A cable harness 35 mm thick rises through the middle of a robot's greased base gearing, and a fixed tube must keep the two apart. Measured upward from the reducer's fixed face, the tube passes a 50 mm bore for 24 mm and then a gear shaft of 53 mm bore turning at about 1,300 rpm. A 50 × 65 × 8 mm lip seal in the turning housing runs on it from 108 to 116 mm. The cable room's floor is at 123 mm, and the tube must end just above it. Below the face, the base has a recess 64.2 mm across and 4.8 mm deep, in which the tube can be trapped with a 1 mm gasket. The housing swings ±170° all day; the tube bears only the seal's drag. 300 are needed yearly.

The seal's lip sweeps the same narrow band all day, so the tube is of C45, which can be hardened there. It is turned from tube, hardened at the track, and ground outside to 49.96 mm. That size slips into the 50 mm bore and leaves 1.5 mm all round inside the fast gear shaft.

A 44 mm bore leaves a 3 mm wall and 4.5 mm round the harness. The flange is 64 mm across and 4 mm thick. In the 4.8 mm recess it leaves 0.8 mm for the 1 mm gasket, so closing the joint squeezes the rubber. This seals the foot of the tube, and its grip stops the tube from turning with the seal; no screws are needed.

The tube ends 125 mm above the reducer's face, 2 mm over the cable room's floor. Its other edges have 1 mm chamfers at 45°. For the seal's lip, which slides on over the upper end, that is too short and too steep: the end would be 48 mm across, where a 50 mm seal needs 46.5 mm or less and a slope of 30° at most, and the lip might be cut and let grease into the cable room. So the outer chamfer there is 1.8 mm deep and 3.5 mm long, without a burr, which brings the end down to 46.4 mm at 27°. The bore's chamfer beside it is 0.5 mm, as 1 mm would leave a rim only 0.2 mm wide.

The part in build123d (millimetres):

```python
"""Guard tube, upright as it stands in the robot. z = 0 is the underside of the robot's base; the reducer's fixed face is at z = 120 (CARRIER_Z)."""

from build123d import *

ADD = Mode.ADD
LEAD_IN = 0.5  # the usual chamfer, here only at the bore's upper end; the tube's other plain edges are given 1 mm
SLIP = 0.04
SQUEEZED = 0.8
UNIT = {"X": Vector(1, 0, 0), "Y": Vector(0, 1, 0), "Z": Vector(0, 0, 1)}


def point(axis, level, u=0, v=0):
    """u and v are (y, z) across X, (x, z) across Y and (x, y) across Z."""
    return Vector({"X": (level, u, v), "Y": (u, level, v), "Z": (u, v, level)}[axis])


CARRIER_Z = 120
GUARD_D = 50
GUARD_BORE = 44
GUARD_FLANGE = (64, 4)
GUARD_TOP = 245
SEAL_LEAD = (1.8, 3.5)  # the outer chamfer at the upper end, where the seal's lip slides on: deep, long; without a burr
GUARD_Z = CARRIER_Z - SQUEEZED


def outline(points, radii=None):
    """A closed outline; radii rounds the corners that it names by their number."""
    with BuildSketch() as sketch:
        Polygon(*points, align=None)
        for k, radius in (radii or {}).items():
            fillet(sketch.vertices().sort_by_distance((*points[k], 0))[0], radius)
    return sketch.sketch


def turned(profile, axis="Z", at=(0, 0), mode=ADD, radii=None):
    """Revolves a profile of (radius, level) about an axis."""
    origin, radial = point(axis, 0, *at), UNIT["Y" if axis == "X" else "X"]
    plane = Plane(origin, radial, radial.cross(UNIT[axis]))
    return revolve(plane * outline(profile, radii).face(), Axis(origin, UNIT[axis]), mode=mode)


def stepped(outside, inside=0):
    """A profile from steps: (level, diameter, level, diameter, ..., level), and a bore or its steps the same way."""
    inside = inside if isinstance(inside, tuple) else (outside[0], inside, outside[-1])
    side = lambda s: [(s[k] / 2, s[k + j]) for k in range(1, len(s), 2) for j in (-1, 1)]
    return side(outside) + side(inside)[::-1]


def broken(profile, size=LEAD_IN):
    """The profile with its square outside corners chamfered."""
    ring = [Vector(p) for p in profile]
    hand = sum(a.cross(b).Z for a, b in zip(ring, ring[1:] + ring[:1]))
    out = []
    for a, b, c in zip(ring[-1:] + ring, ring, ring[1:] + ring[:1]):
        back, on = a - b, c - b
        if b.X > 0 and abs(back.dot(on)) < 1e-6 and on.cross(back).Z * hand > 0 and min(back.length, on.length) > 2.1 * size:
            out += [b + back.normalized() * size, b + on.normalized() * size]
        else:
            out.append(b)
    return [(p.X, p.Y) for p in out]


OUTER, INNER = (GUARD_D - SLIP) / 2, GUARD_BORE / 2
GUARD_PROFILE = stepped((GUARD_Z - GUARD_FLANGE[1], GUARD_FLANGE[0], GUARD_Z, GUARD_D - SLIP, GUARD_TOP), GUARD_BORE)
# The two corners of the upper end have chamfers of their own.
GUARD_PROFILE[3:5] = [(OUTER, GUARD_TOP - SEAL_LEAD[1]), (OUTER - SEAL_LEAD[0], GUARD_TOP), (INNER + LEAD_IN, GUARD_TOP), (INNER, GUARD_TOP - LEAD_IN)]
GUARD_PROFILE = broken(GUARD_PROFILE, 1)

with BuildPart() as guard:
    turned(GUARD_PROFILE)

result = guard.part
```
